Carry torque between two gearboxes, so that both sides of a slide move together.
- The gearboxes' facing walls are 410 mm apart. A bought jaw coupling on each side takes up 94 mm from its wall.
- That leaves 222 mm between the inner ends of the two hubs. Each hub has a 25 mm bore and clamps over up to 33 mm.
- The two pinions must be set to each other at any angle during assembly.
- Torque is up to 9.5 Nm, reversing, at about 950 rpm.
- The pinions have a 10 mm pitch radius, and the slide should repeat within 0.05 mm, so twist matters.
- A plate lies 37 mm under the axis. Above the shaft, a steel block that carries buffers travels along it, and the block's nearest edge passes 31.9 mm from the axis.
- 150 a year, in a workshop with weld spatter.

Because the angle between the pinions is set at assembly, the ends are plain: the clamp hubs grip at any angle, and a key would fix it.

The shaft is turned from C45 bright bar. Its body is 50 mm across and 222 mm long, and each end has a 25 mm journal, 32 mm long. The shoulders between them stop the hubs, so the shaft can't wander endways.

Twist decides the diameter more than strength does. At 9.5 Nm the whole shaft turns by at most 0.00024 rad, which is 0.0024 mm at the pinion's pitch circle. A plain 25 mm bar would give about 0.009 mm. The thicker body still has 12 mm to spare over the plate, and 6.9 mm to the buffers' block above. A 1 mm chamfer on each end leads the hubs on.

The model, in FreeCAD:

```python
"""Connecting shaft. Plain ends: the clamp hubs take up the phase between the two racks."""

import FreeCAD as App
import Part
from FreeCAD import Vector

UP = Vector(0, 0, 1)
BOX_W = 80
X_GAUGE = 490
SHAFT_D, SHAFT_END_D = 50, 25
LINK_COUPLING = (54, 33, 18)
LINK_GAP = 10


def turned(profile):
    """Revolves (radius, z) points about an upright axis."""
    points = [Vector(r, 0, z) for r, z in profile]
    face = Part.Face(Part.makePolygon(points + points[:1]))
    return face.revolve(Vector(0, 0, 0), UP, 360)


X_LINK_END = X_GAUGE / 2 - BOX_W / 2 - LINK_GAP
SHAFT_BODY = X_LINK_END - 2 * LINK_COUPLING[1] - LINK_COUPLING[2]
SHAFT_HALF = [(SHAFT_D / 2, SHAFT_BODY - 1), (SHAFT_D / 2 - 1, SHAFT_BODY), (SHAFT_END_D / 2, SHAFT_BODY),
              (SHAFT_END_D / 2, SHAFT_BODY + LINK_COUPLING[1] - 2), (SHAFT_END_D / 2 - 1, SHAFT_BODY + LINK_COUPLING[1] - 1)]

half = [*SHAFT_HALF, (0, SHAFT_HALF[-1][1])]
shaft = turned([(r, -z) for r, z in reversed(half)] + half)

result = shaft
Part.show(result)
```
